A thin formed hatch on a drone's roof needs two stiffeners, one 45 mm either side of the centreline. They must also hold down its front edge, because the hatch has screws only at its sides.

Measure aft from the front edge of the roof opening. At the stiffeners the opening ends at 536 mm, where its rear corners are rounded. The hatch's underside is gently curved: from the front edge it has risen 6 mm at 200, 12 at 400 and 13 at 536. The fixed roof ahead of the opening is 0.7 mm thick and follows the same curve. To open, the hatch slides 14 mm aft and then lifts off, so nothing may meet the rear edge during that slide.

Air lifts the hatch with about 25 N in cruise. The side screws sit at 248 mm. 120 a year.

The spine follows a curve in one plane, so it is laser-cut from 3 mm plywood and glued on edge under the hatch. Its top copies the roof's curve, less the glue line.

It is 12 mm deep. Half the lift, 12.5 N spread over 516 mm, bends the part behind the screws by about 0.9 N m. On a section modulus of 72 mm³ that is 12 MPa, without counting the hatch's own sheet.

At the front a tongue reaches 10.5 mm under the fixed roof and holds the edge down. The 14 mm slide draws it clear with 3.5 to spare. Its upper side falls away toward the tip, so it finds its way under the roof as the hatch is pushed forward.

The rear end stops 19 mm short of the opening's edge. After the slide, 5 mm are left.

The model, in CadQuery:

```python
"""Front hatch spine. Its sketch is the aircraft's y (aft) and z (up); the opening's front edge lies at y = -724. It ends 10 more than a tongue's length short of the opening's rear end as it would be with square corners (their rounding takes 3 of that), so that the hatch slides aft to come off."""

import math
import cadquery as cq

SHELL_WALL = 0.7
GLUE = 0.12
COVER_GAP = 0.15
LEAN = 1.5  # draft at the crown and the belly
NOSE_SEAM, TAIL_END = -835, 1613
BODY_ROWS = [(NOSE_SEAM, 120, -150, 131, 0, 4.5, 4.5), (-740, 120, -146, 134, 0, 4.5, 4.5), (-520, 120, -136, 141, 0, 4.5, 4.5),
             (-200, 120, -128, 148, 0, 4.5, 4.5), (-40, 120, -125, 148, 0, 4.5, 4.5), (200, 119, -120, 133, 0, 4.5, 4.5),
             (520, 114, -110, 120, 0, 4.5, 4.5), (720, 110, -98, 114, 0, 4.5, 4.5), (880, 110, -79, 103, 0, 4.5, 4.5),
             (1000, 97, -60, 93, 12, 4.3, 4.3), (1130, 82, -34, 87, 26, 4, 4), (1260, 70, -14, 82, 36, 3.8, 3.8),
             (1450, 58, 10, 78, 45, 3.5, 3.5), (1560, 51, 25, 76, 51, 3.2, 3.2), (1598, 44, 31, 73, 52, 3, 3), (TAIL_END, 28, 41, 66, 53, 2.6, 2.6)]
COVERS = {"nose": ((-1240, -17), (-870, -33), 18, 18), "front": ((-733, 74), (-168, 141), 24, 3),
          "rear": ((158, 124), (747, 74), 3, 22), "centre": ((-66, 136), (46, 133), 0, 0)}
COVER_LAP = 16
SPINE_X, SPINE_DEPTH, TONGUE = 45, 12, 12  # two spines stiffen a hatch, and their tongues hook under the roof ahead of it
PLY = 3


def sin(degrees):
    return math.sin(math.radians(degrees))


def tan(degrees):
    return math.tan(math.radians(degrees))


def between(rows, station):
    """The row at any station, on curves that pass through the given rows and never overshoot them."""
    rates = [[(v - u) / (b[0] - a[0]) for u, v in zip(a, b)] for a, b in zip(rows, rows[1:])]
    slopes = [rates[0], *([2 * p * q / (p + q) if p * q > 0 else 0 for p, q in zip(a, b)] for a, b in zip(rates, rates[1:])), rates[-1]]
    k = min(max(sum(r[0] <= station for r in rows) - 1, 0), len(rows) - 2)
    h = rows[k + 1][0] - rows[k][0]
    t = (station - rows[k][0]) / h
    return [(1 + 2 * t) * (1 - t) ** 2 * a + t * (1 - t) ** 2 * h * p + t * t * (3 - 2 * t) * b + t * t * (t - 1) * h * q
            for a, b, p, q in zip(rows[k], rows[k + 1], slopes[k], slopes[k + 1])]


def stations(first, last, count):
    return [first + (last - first) * k / count for k in range(count + 1)]


def hull_points(station):
    """Evenly spaced points on the left half of a section, from the crown to the belly, each with its outward normal."""
    _, half, belly, crown, mid, above, below = between(BODY_ROWS, station)
    points = []
    for high, power, way in ((crown - mid, above, 1), (mid - belly, below, -1)):
        out = [sin(t) ** (2 / power) for t in stations(0, 90, 200)]
        fine = [(half * s, mid + way * (high - tan(LEAN) * half * s) * rise) for s, rise in zip(out, out[::-1])]
        run = [0]
        for a, b in zip(fine, fine[1:]):
            run.append(run[-1] + math.dist(a, b))
        quarter = [(cq.Vector(0, station, fine[0][1]), cq.Vector(0, 0, way))]
        for s in stations(0, run[-1], 8)[1:-1]:
            k = sum(r <= s for r in run) - 1
            start, end = (cq.Vector(x, station, z) for x, z in fine[k:k + 2])
            along = (end - start).normalized()
            quarter.append((start + along * (s - run[k]), cq.Vector(-along.z, 0, along.x) * way))
        points += quarter + [(cq.Vector(half, station, mid), cq.Vector(1, 0, 0))] if way > 0 else quarter[::-1]
    return points


def hull_curve(station, inset=0.0):
    """The left half of a section, inset square to the skin."""
    points = []
    for (point, normal), (ahead, _), (behind, _) in zip(*(hull_points(station + step) for step in (0, -0.5, 0.5))):
        flare = (behind - ahead).dot(normal)
        points.append(point - normal * (inset * math.hypot(1, flare)))
    ways = [cq.Vector(way, 0, -tan(LEAN)).normalized() * (points[i] - points[i + way]).Length for way, i in ((1, 0), (-1, -1))]
    return cq.Edge.makeSpline(points, tangents=ways, parameters=list(range(len(points))), scale=False)


def hull_height(x, y, inset=0.0):
    """The height of the roof at a place beside the seam."""
    curve = hull_curve(y, inset)
    low, high = 0, 0.45
    for _ in range(24):
        mid = (low + high) / 2
        low, high = (mid, high) if curve.positionAt(mid).x < x else (low, mid)
    return curve.positionAt(mid).z


def cover_frame(name):
    """A cover's coordinates: x along its lower edge, from the front end."""
    (y0, z0), (y1, z1), *_ = COVERS[name]
    return cq.Plane(origin=(0, y0, z0), xDir=(0, y1 - y0, z1 - z0), normal=(1, 0, 0))


def cover_length(name):
    return math.dist(*COVERS[name][:2])


def opening_end(name, along):
    """Where an end of a hatch's opening, given along the cover's lower edge, crosses the spines."""
    y = COVERS[name][0][0] + along
    for _ in range(3):
        y += along - cover_frame(name).toLocalCoords(cq.Vector(0, y, hull_height(SPINE_X, y))).x
    return y


name = "front"

first, last = opening_end(name, COVER_LAP) + 1.5, opening_end(name, cover_length(name) - COVER_LAP) - TONGUE - 10
top = [(y, hull_height(SPINE_X + PLY / 2, y, GLUE - COVER_GAP)) for y in stations(first, last, 10)]
bottom = [(y, z - SPINE_DEPTH) for y, z in top]
root, tip = (hull_height(SPINE_X + PLY / 2, y, SHELL_WALL + 0.3) for y in (first, first - TONGUE))

result = (
    cq.Workplane("XY")
    .spline(top)
    .lineTo(*bottom[-1])
    .spline(bottom[-2::-1], includeCurrent=True)
    .lineTo(first - TONGUE, tip - 7)
    .lineTo(first - TONGUE, tip - 2)
    .lineTo(first, root)
    .close()
    .extrude(PLY)
)
```
